Two rods move a robot's foot by pulling and pushing at the heel, and this part ties them to the foot. It stands on a flat aluminium foot plate 11 mm thick and holds a crosswise pin, 14.04 mm in diameter over its middle 46 mm, with its axis 34 mm above the plate; the rods act on the pin's ends 38 mm to either side of the middle, and their joints begin at 31 mm. With the foot level each rod brings up to 1.04 kN upright, in either direction and not always the same way as the other; with the toes fully up both pull with 1.95 kN, 50° forward of upright; a shoe with an opening 54 mm wide surrounds it, and 1,000 a year are wanted.

Two cases count. With the toes up, both rods bend the post forward: 2 × 1.95 × sin 50° × 27 = 81 N m where it meets its 7 mm foot. With the foot level, one rod may pull and one push, which tilts it sideways by 2 × 1.04 × 38 = 79 N m.

I mill it from 7075-T6 as an upright 22 mm square on a foot 44 x 22 x 7 mm. Either case gives about 80,000 / 1,775 = 45 MPa of bending at the bottom of the upright. The top is rounded at 11 mm about the pin, which is pressed into a 14 mm bore.

Two M5 screws stand 16.5 mm to each side, as far out as the foot allows. With the toes up each sees about 6 kN, so this joint is the weak spot and needs full preload: about 10 kN, from screws of class 10.9 or better. Class 8.8 reaches only about 7 kN, and with 3 mm under the head a little settling takes the rest. Their heads are sunk 4 mm into the foot, just clear of the upright. The pin lies straight over them and leaves 19 mm, too little for a key: screw the post down first, then press the pin in, with the far side of the upright backed up so that the screws don't take the push. Two 4 mm dowels, 12 mm apart under the upright, fix its place.

CAD program (CadQuery, mm):

```python
"""Heel post. The origin is the ankle's centre: the foot plate's top is z = -42, the post's middle is y = 65, and the toes point to -y."""

import cadquery as cq

ANKLE_Z = 58
HEEL_Y, HEEL_Z = 65, -8  # from the ankle
LEAD_IN = 0.4

SOLE = 5
FOOT_PLATE = 11
BRACKET_Z = SOLE + FOOT_PLATE - ANKLE_Z
HEEL_SCREWS = [(16.5, 0), (-16.5, 0)]  # from the post's middle
HEEL_DOWELS = [(0, -6), (0, 6)]

base = BRACKET_Z + 7

post = (
    cq.Workplane("YZ", origin=(0, HEEL_Y, 0))
    .moveTo(-11, base)
    .lineTo(11, base)
    .lineTo(11, HEEL_Z)
    .threePointArc((0, HEEL_Z + 11), (-11, HEEL_Z))
    .close()
    .extrude(11, both=True)
    # A bore for a fit, with a lead-in at its mouth.
    .faces(">X")
    .workplane(origin=(0, HEEL_Y, HEEL_Z))
    .cskHole(14, 14 + 2 * LEAD_IN, 90)
)

part = (
    cq.Workplane("XY", origin=(0, HEEL_Y, BRACKET_Z))
    .box(44, 22, base - BRACKET_Z, centered=(True, True, False))
    .faces(">Z")
    .workplane(origin=(0, HEEL_Y, base))
    .pushPoints(HEEL_SCREWS)
    .cboreHole(5.5, 9, 4)
    # The dowels' holes, with a lead-in.
    .faces("<Z")
    .workplane(origin=(0, HEEL_Y, BRACKET_Z))
    .pushPoints(HEEL_DOWELS)
    .cskHole(4, 4 + 2 * LEAD_IN, 90, depth=8 / 2 + 1.5)
    .union(post)
)

result = part
```
